- Joins a robot's shoulder housing to the slimmer tube of its upper arm.
- Datum: the housing's butt face and axis.
- Housing: spigot 132.9 mm across and 13.5 long; twelve radial M5 threads 8 mm from the datum, the first at 15°. Its rim is 148 mm across. A 2 mm dowel at radius 69, 0°, stands out by 4 mm.
- A rubber band, 143 mm inside when stretched, covers the M5 heads from 1.3 to 14 mm.
- Arm tube: 110 mm outside, its end face at 20 mm, its seat 102 mm across and 40.5 deep. Ten radial M4 countersunk screws sit 7 mm from that end, the first at 18°.
- A wire loom of 7 mm passes through with bare crimped contacts, which get their plug housings afterwards.
- Peak bending moment 423 N·m, either way, at which the shoulder's brake slips; its motor is held to 330.
- 100 a year.

Both neighbours are round and coaxial, so at 100 a year the adapter is turned from 6061 bar and then drilled.

One end is a socket of 133 mm for the housing's spigot, the other a spigot of 101.9 mm. The latter is 40 mm long, because the tube is bonded there as well as screwed: 423,000 / (π x 51² x 40) = 1.3 MPa of shear, low for epoxy.

Between the two diameters lies a web 6 mm thick, the most highly stressed place. At the spigot the moment makes 52 N per mm of circumference, and its lever to the middle of the socket's wall is 18 mm. Taken as a plain cantilever, that is 155 MPa, about 60 % of the metal's yield.

An 89 mm bore saves weight and passes the loom. A 1.3 mm rim as wide as the housing's stops the band, and a 3 mm chamfer leads down toward the tube.

The part in OpenSCAD (millimetres):

```openscad
// Tube adapter.

$fn = 96;

SCREW_CLEARANCE = 5.5;
SPIGOT_PLAY = 0.1;
LIP = 1.3;  // height of the rim at the butt face
COUPLING_DOWEL = [2, 8];

// Large coupling, the female half
large_port_r = 74;
large_skirt_d = 143;
large_spigot_d = 133;
large_spigot_l = 13.5;
large_web_z = large_spigot_l + 0.5;
large_m = 5;
large_screws = 12;
large_screw_z = 8;

// Medium coupling, the spigot
medium_skirt_d = 110;
medium_spigot_d = 102;
medium_port_bore = 89;
medium_m = 4;
medium_screws = 10;
medium_screw_z = 7;

ADAPTER_H = 20;
ROOT_L = 40;

// Places on a cylinder, their z looking outward.
module radial(r, count, z) {
    for (k = [0 : count - 1])
        rotate([0, 0, (k + 0.5) * 360 / count])
            translate([r, 0, z])
                rotate([0, 90, 0])
                    children();
}

function point(corner) = [corner[0], corner[1]];

// The points of a half section whose corners are [r, z] or [r, z, chamfer].
function chamfered(corners) =
    let (n = len(corners))
    [for (k = [0 : n - 1])
        let (corner = corners[k], p = point(corner))
        each len(corner) == 2
            ? [p]
            : [for (other = [corners[(k + n - 1) % n], corners[(k + 1) % n]])
                let (q = point(other))
                p + (q - p) * corner[2] / norm(q - p)]];

module turned(corners) {
    rotate_extrude()
        polygon(chamfered(corners));
}

// The countersunk screws of a coupling lie just under the skirt's surface, hidden by the gap band.
module coupling_screws(skirt_d, screws, screw_z) {
    radial(skirt_d / 2 - 0.3, screws, screw_z)
        children();
}

module skirt_hole() {
    head = 1.12 * large_m;
    hole = SCREW_CLEARANCE / 2;
    depth = (large_skirt_d - large_spigot_d) / 2 + 0.5;
    turned([[0, 0.35], [head + 0.35, 0.35], [hole, hole - head], [hole, -depth], [0, -depth]]);
}

module spigot_hole() {
    depth = (medium_skirt_d - medium_port_bore) / 2 + 0.5;
    cylinder(d = medium_m, h = 2 * depth, center = true);
}

// One dowel across the butt faces clocks the housing's coupling; half of its hole lies in each side.
module dowel_hole() {
    r = COUPLING_DOWEL[0] / 2;
    depth = COUPLING_DOWEL[1] / 2 + 0.5;
    translate([(large_spigot_d + large_skirt_d) / 4, 0, 0])
        turned([[0, -depth - 0.6 * r], [r, -depth], [r, depth], [0, depth + 0.6 * r]]);
}

// The corners of a coupling's female half, from the floor of its bore to the band's seat.
skirt = [
    [large_spigot_d / 2, large_web_z],
    [large_spigot_d / 2, 0, 0.5],
    [large_port_r, 0, 0.3],
    [large_port_r, LIP],
    [large_skirt_d / 2, LIP]
];

// The outer corners of a coupling's spigot, from its root to its tip.
spigot = [
    [(medium_spigot_d - SPIGOT_PLAY) / 2, ADAPTER_H],
    [(medium_spigot_d - SPIGOT_PLAY) / 2, ADAPTER_H + ROOT_L, 0.5]
];

tube_adapter_section = [
    each skirt,
    [large_skirt_d / 2, ADAPTER_H, 3],
    each spigot,
    [medium_port_bore / 2, ADAPTER_H + ROOT_L, 0.5],
    [medium_port_bore / 2, large_web_z, 1]
];

difference() {
    turned(tube_adapter_section, $fn = 360);
    coupling_screws(large_skirt_d, large_screws, large_screw_z)
        skirt_hole();
    dowel_hole();
    translate([0, 0, ADAPTER_H])
        coupling_screws(medium_skirt_d, medium_screws, medium_screw_z)
            spigot_hole();
}
```
